One side of an arm's shoulder yoke: it connects the yoke's top block to the output of the joint that swings the arm. Datum is the swing axis and the block's end face. That end face is 100 mm wide and 26 mm high, with its upper edge 137 mm above the axis. The joint's output ring is 92 mm across and stands 2 mm beyond the end face's plane. It has six M8 threads and two seats for 8 mm pins, all on a 72 mm circle. Peak torque is 750 Nm, both ways. A cover closes over the outside, 22 mm from the end face; two M4 screws, 58 mm apart and level with the axis, hold it to this part. Build 36 a year.

All 750 Nm must pass from the ring to the block through this plate. I mill it from 6061, 16 mm thick and 100 mm wide, with a round lower end about the axis. In its own plane it bends at 750,000 / 26,667 = 28 MPa.

A 2 mm recess centres the plate on the ring. Six sunk M8 screws of class 10.9 hold by friction: 6 × 24 kN × 0.15 × 0.036 m = 780 Nm. Two 8 mm pins, pressed into the loose plate, back them up.

At the top there is room for only one row of four M8 screws, close together. Their friction holds only 4 × 24 kN × 0.15 × 0.0175 m = 250 Nm. Two dowels 84 mm apart therefore take the torque: 750 / 0.084 = 8.9 kN each. Sunk heads keep the outside flat under the cover, which gets two M4 threads. Two set-ups make it, then it is anodised with its four reamed holes plugged, as the layer would take up the dowels' play.

The model, in CadQuery:

```python
"""Drive cheek. x runs along the swing axis from the yoke's middle, so the block's end face lies at x = 68.5; z is up."""

import cadquery as cq

# strain wave reducer unit size 40, 160:1, with crossed roller bearing
out, stack, spline = 46, 24, 66
out_r, out_screw, out_count, out_turn = 36, 8, 6, 0
dowel, dowel_turn = 8, 30
BEARING_W = 5
SLIP = 0.02
DOWEL_L = 20  # half of it is pressed in, into a hole reamed SLIP under
BRAKE_T = 12
SPACER_T = 5.5
COUPLER_D = 10
SEAT = 2
wall = spline + 1.5 + BEARING_W
rear = wall + stack + 4
brake_at = rear + 5
board = brake_at + BRAKE_T + SPACER_T
length = board + 14
YOKE_DROP, YOKE_T, YOKE_W, CHEEK_T = 135, 26, 100, 16
YOKE_GAP = (length + 2 - SEAT) / 2  # half the room between the cheeks
YOKE_TOP = YOKE_DROP + SEAT
SWING_FACE = YOKE_GAP + SEAT
CLEARANCE = {8: 9}
COUNTERBORE = {8: 15}

YOKE_SCREWS = [(y, YOKE_TOP - YOKE_T / 2) for y in (-26, -9, 9, 26)]
YOKE_DOWELS = [(y, YOKE_TOP - YOKE_T / 2) for y in (-42, 42)]
YOKE_COVER_SCREWS = [(y, 0) for y in (-29, 29)]

inside = cq.Workplane("YZ", origin=(YOKE_GAP, 0, 0))
swing = cq.Workplane("YZ", origin=(SWING_FACE, 0, 0))
outside = cq.Workplane("YZ", origin=(YOKE_GAP + CHEEK_T, 0, 0))

# A plate across x: round about the origin, with a straight arm that reaches z = YOKE_TOP.
cheek = (
    inside
    .moveTo(-YOKE_W / 2, YOKE_TOP)
    .lineTo(-YOKE_W / 2, 0)
    .threePointArc((0, -YOKE_W / 2), (YOKE_W / 2, 0))
    .lineTo(YOKE_W / 2, YOKE_TOP)
    .close()
    .extrude(CHEEK_T)
)

# A bore that takes the output's pilot, with its lead-in
cheek = cheek.copyWorkplane(inside).circle(out + 0.025).cutBlind(SEAT)
cheek = (
    cheek.faces("<X")
    .edges(cq.selectors.NearestToPointSelector((YOKE_GAP, 0, 0)))
    .chamfer(0.5)
)

# Screws, dowels and cover screws of the yoke
cheek = (
    cheek.copyWorkplane(outside)
    .pushPoints(YOKE_SCREWS)
    .cboreHole(CLEARANCE[8], COUNTERBORE[8], 8.5)
)
# Reamed in the piece that slides onto the dowels at those spots.
cheek = (
    cheek.copyWorkplane(inside)
    .pushPoints(YOKE_DOWELS)
    .circle((8 + SLIP) / 2)
    .cutBlind(DOWEL_L / 2 + 1)
)
cheek = cheek.copyWorkplane(outside).pushPoints(YOKE_COVER_SCREWS).hole(4, 10)

# Sunk screws and dowel holes by which the cheek sits on the joint's output
cheek = (
    cheek.copyWorkplane(outside)
    .polarArray(out_r, out_turn - 90, 360, out_count)
    .cboreHole(CLEARANCE[out_screw], COUNTERBORE[out_screw], out_screw + 0.5)
)
# Reamed for dowels that are pressed in.
cheek = (
    cheek.copyWorkplane(swing)
    .polarArray(out_r, dowel_turn - 90, 360, 2)
    .circle((dowel - SLIP) / 2)
    .cutBlind(DOWEL_L / 2 + 0.5)
)
# The hole in the middle is for a cable; none runs through this plate.
cheek = cheek.copyWorkplane(outside).hole(COUPLER_D + 1)

result = cheek
```
